A carrier's hollow deck, 810 mm wide, holds a pallet of 750 kg and rests on a hull at ±185 mm from its middle, so its sides overhang; five cross members share the load, and this is four of them, 160 a year. From the middle of the deck frame's top, the folded tub's floor lies 89.5 mm down, flat out to ±245, then rises to about 45 mm down at the side walls, ±402.5; flanges 35 mm wide and 2.5 mm thick with nuts 4 mm high beneath run along both top edges, and three stringers, 40 wide and 25 deep, lie at 0 and ±255. Strap slots open in the side walls right at this member, 25 mm down, and their hooks need room; cooling air and leads must pass along the deck, which is open to rain and has drains in its floor in every bay between the members.

A plate on edge that fills the tub's section carries the overhang with little mass: 2.5 mm S235, laser cut and welded in.

The outer third of the pallet's load puts about 0.5 kN on each member at ±350 mm. The moment is largest over the hull's edge: 0.5 kN x 165 mm / 2,750 mm³ = 30 MPa, with the air opening there taken off. The strips beside the opening add 0.125 kN x 60 mm / 167 mm³ = 45 MPa, so even double the load on bumps is harmless.

The three notches are 40.4 mm wide and 25 deep, so the stringers lie flush with the top. At the ends the upper edge drops by 7 mm to pass under the flanges and their nuts.

Behind each strap slot a 22 mm hole lets the hook in from either side. Two openings of 170 x 50 mm let air and leads through, and leave about 20 mm of plate above and below.

The part in CadQuery (millimetres):

```python
"""Deck rib, at its height in the carrier: z counts up from the ground, and the deck frame's top lies at z = 432 (DECK_Z1)."""

import cadquery as cq

SIDES = (1, -1)
TAB_PLAY = 0.4
DECK_X = 405
DECK_Z = 435
SHEET_T = 3
DECK_T = 2.5
DECK_Z0, DECK_KNEE, DECK_FLAT, DECK_FLANGE = 340, 385, 245, 35
DECK_Z1 = DECK_Z - SHEET_T
SLOT_Z = 407
STRINGER_XS = (-255, 0, 255)
STRINGER_W = 40
STRINGER_H = 25


def both_halves(points):
    return points + [(-x, y) for x, y in reversed(points)]


DECK_SLOPE = (DECK_KNEE - DECK_Z0) / (DECK_X - DECK_FLAT)


def make_deck_baffle():  # the plate before its two air openings are cut
    x, z0, lip = DECK_X - DECK_T - 0.2, DECK_Z0 + DECK_T, DECK_X - DECK_FLANGE - 1
    knee, under = z0 + (x - DECK_FLAT) * DECK_SLOPE + 0.3, DECK_Z1 - DECK_T - 4.5  # passes under the clinch nuts
    return (
        cq.Workplane("XZ")
        .polyline(both_halves([(DECK_FLAT - 1, z0), (x - 3, knee - 3 * DECK_SLOPE), (x, knee + 3), (x, under), (lip, under), (lip, DECK_Z1)]))
        .close()
        .extrude(DECK_T / 2, both=True)
        .pushPoints([(u, DECK_Z1) for u in STRINGER_XS])
        .rect(STRINGER_W + TAB_PLAY, 2 * STRINGER_H)
        .extrude(DECK_T, both=True, combine="cut")
        .pushPoints([(s * (DECK_X - 25), SLOT_Z) for s in SIDES])  # a strap's hook goes in here, behind the slot
        .circle(11)
        .extrude(DECK_T, both=True, combine="cut")
    )


openings = (
    cq.Workplane("XZ")
    .pushPoints([(s * STRINGER_XS[2] / 2, DECK_KNEE + 2) for s in SIDES])
    .slot2D(170, 50)
    .extrude(DECK_T, both=True)
)

result = make_deck_baffle().cut(openings)
```
